- Fixes the left front of a 3U battery pack to a 19-inch rack post. Rails carry the pack's weight. The ear is in view.
- Datum: x left from the pack's centre, y back from the ear's front face, z up from the pack's underside.
- Post: M6 screws at x 232.55, z 20.55, 49.1 and 109.45. The pack spans 482.6 over both ears.
- Rail's hook: keep z 47.5 to 82.5 free, out to x 221.3 and back to y 4.
- Pack's side wall: inner face at x 216.3, starting at y 7, with countersunk holes for M3 screws at y 17, z 13, 41, 89 and 117. Modules slide past at x 212. Free height inside is z 2.4 to 128.8.
- A shelf's front corner, z 64.4 to 65.6, reaches x 216.1 from y 8.5 back. It needs support for 49 N as a module enters.
- Drawing a module pulls the pack forward with 100 N, shared by two ears.
- 2,000 a year.

With the weight on the rails, the ear mainly holds the pack back, so a bent angle of 2 mm steel is enough. It is laser-cut, bent and powder coated dark grey, because it shows at the front.

The leg lies inside the side wall, where a module passes 2.3 mm away. That leaves no room for nuts, so the four M3 holes are tapped in the leg itself: 2 mm gives four turns of thread. A notch open to the rear takes the shelf's corner and carries it.

The opening for the rail's hook cuts 35 mm out of the bend and leaves 91 mm. Half the pull bends that to 50 N x 17 mm / (91 x 2² / 6) = 14 MPa. Four V-shaped darts pressed across the bend, two above and two below the opening, give back stiffness. Beside the leg they end at y 6.6, 0.4 mm short of the side wall's front edge. Set 0.5 mm further from the bend, they would reach y 7.1 and foul that edge by 0.1 mm.

The slots for the post are 10 x 7.2 mm, so M6 screws can shift sideways to suit the rack.

The part in CadQuery (millimetres):

```python
"""Left ear. Here x runs to the right from the pack's centre, so the finished ear lies at negative x."""

import math

import cadquery as cq

WIDTH = 435
HEIGHT = 130
SHEET = 1.2
OUT_X = WIDTH / 2
IN_X = OUT_X - SHEET
MID_Z = HEIGHT / 2
SHELF_Z = MID_Z + SHEET / 2  # upper face
RACK_SPAN, RACK_COLUMNS, RACK_3U = 482.6, 465.1, 133.35
RACK_HOLE_ZS = [z - (RACK_3U - HEIGHT) / 2 for z in (22.225, 50.8, 111.125)]
RACK_SLOT = (10, 7.2)
EAR_T, EAR_BEND_R, EAR_CORNER_R, EAR_LEG = 2, 1, 4.5, 28
EAR_LEG_X, EAR_Z, EAR_LEG_Z = IN_X - EAR_T, (0.6, 129.8), (2.6, 128.6)
EAR_HOOK_SLOT, EAR_SLOT_X = 35, 221.3
EAR_NOTCH_Y, EAR_NOTCH_Z = (8, EAR_LEG), (SHELF_Z - SHEET - 0.15, SHELF_Z + 1)  # carries the shelf's front corner
DART_X, DART_ZS = 221.5, (-49, -33, 33, 49)  # where their vees would run out in the face if their edges were sharp; keeps them 0.4 off the side wall
DART_WEDGE = 6  # the three-cornered bar that presses one; the darts come out wider
EAR_SCREW_Y, EAR_SCREW_ZS = 17, (-52, -24, 24, 52)


def span(pair):
    return pair[1] - pair[0]


def about(centre, size):
    return (centre - size / 2, centre + size / 2)


def block(xs, ys, zs):
    return (
        cq.Workplane("XY")
        .box(span(xs), span(ys), span(zs), centered=False)
        .translate((xs[0], ys[0], zs[0]))
    )


def ear_angle():
    return (
        cq.Workplane("XY", origin=(0, 0, EAR_Z[0]))
        .polyline([
            (EAR_LEG_X, EAR_LEG),
            (EAR_LEG_X, 0),
            (RACK_SPAN / 2, 0),
            (RACK_SPAN / 2, EAR_T),
            (IN_X, EAR_T),
            (IN_X, EAR_LEG),
        ])
        .close()
        .extrude(span(EAR_Z))
        .edges(cq.selectors.NearestToPointSelector((EAR_LEG_X, 0, sum(EAR_Z) / 2)))
        .fillet(EAR_BEND_R + EAR_T)
        .edges(cq.selectors.NearestToPointSelector((IN_X, EAR_T, sum(EAR_Z) / 2)))
        .fillet(EAR_BEND_R)
    )


def dart_wedge(z, grown):
    """A three-cornered bar across the bend, with one rounded edge toward the face."""
    r = EAR_BEND_R + grown
    reach = DART_WEDGE - 2 * EAR_BEND_R  # from the bar's axis to the centres of its rounded edges
    bar = cq.Workplane(cq.Plane((DART_X, 0, MID_Z + z), (1, 1, 0), (-1, 1, 0))).center(-DART_WEDGE, 0)
    for turn in (0, 120, 240):
        x, y = reach * math.cos(math.radians(turn)), reach * math.sin(math.radians(turn))
        start, middle, end = [
            (x + r * math.cos(math.radians(a)), y + r * math.sin(math.radians(a)))
            for a in (turn - 60, turn, turn + 60)
        ]
        bar = bar.lineTo(*start) if turn else bar.moveTo(*start)
        bar = bar.threePointArc(middle, end)
    return bar.close().extrude(3 * DART_WEDGE, both=True)


def add_darts(ear):
    """Four V-shaped gussets, pressed in across the bend."""
    inside = block((IN_X, RACK_SPAN / 2), (EAR_T, EAR_LEG), EAR_Z)
    for z in DART_ZS:
        ear = ear.union(dart_wedge(z, EAR_T).intersect(inside))
        ear = ear.cut(dart_wedge(z, 0))
    return ear


def plain_ear():
    """The right ear without its darts, hook slot and tapped holes."""
    ear = ear_angle().edges("|Y and >X").fillet(EAR_CORNER_R)
    for zs in ((0, EAR_LEG_Z[0]), (EAR_LEG_Z[1], HEIGHT)):
        ear = ear.cut(block((EAR_LEG_X, OUT_X + 0.3), (0, EAR_LEG), zs))
    ear = ear.cut(block((EAR_LEG_X, IN_X), EAR_NOTCH_Y, EAR_NOTCH_Z))
    slots = (
        cq.Workplane("XZ")
        .pushPoints([(RACK_COLUMNS / 2, z) for z in RACK_HOLE_ZS])
        .slot2D(*RACK_SLOT)
        .extrude(-EAR_T)
    )
    return ear.cut(slots)


def make_right_ear():
    ear = add_darts(plain_ear())
    ear = ear.cut(block((EAR_LEG_X, EAR_SLOT_X), (0, 2 * EAR_T), about(MID_Z, EAR_HOOK_SLOT)))  # for the rail's hook
    screws = (
        cq.Workplane("YZ", origin=(EAR_LEG_X, 0, 0))
        .pushPoints([(EAR_SCREW_Y, MID_Z + z) for z in EAR_SCREW_ZS])
        .circle(3 / 2)
        .extrude(EAR_T)
    )
    return ear.cut(screws)


result = make_right_ear().mirror("YZ")
```
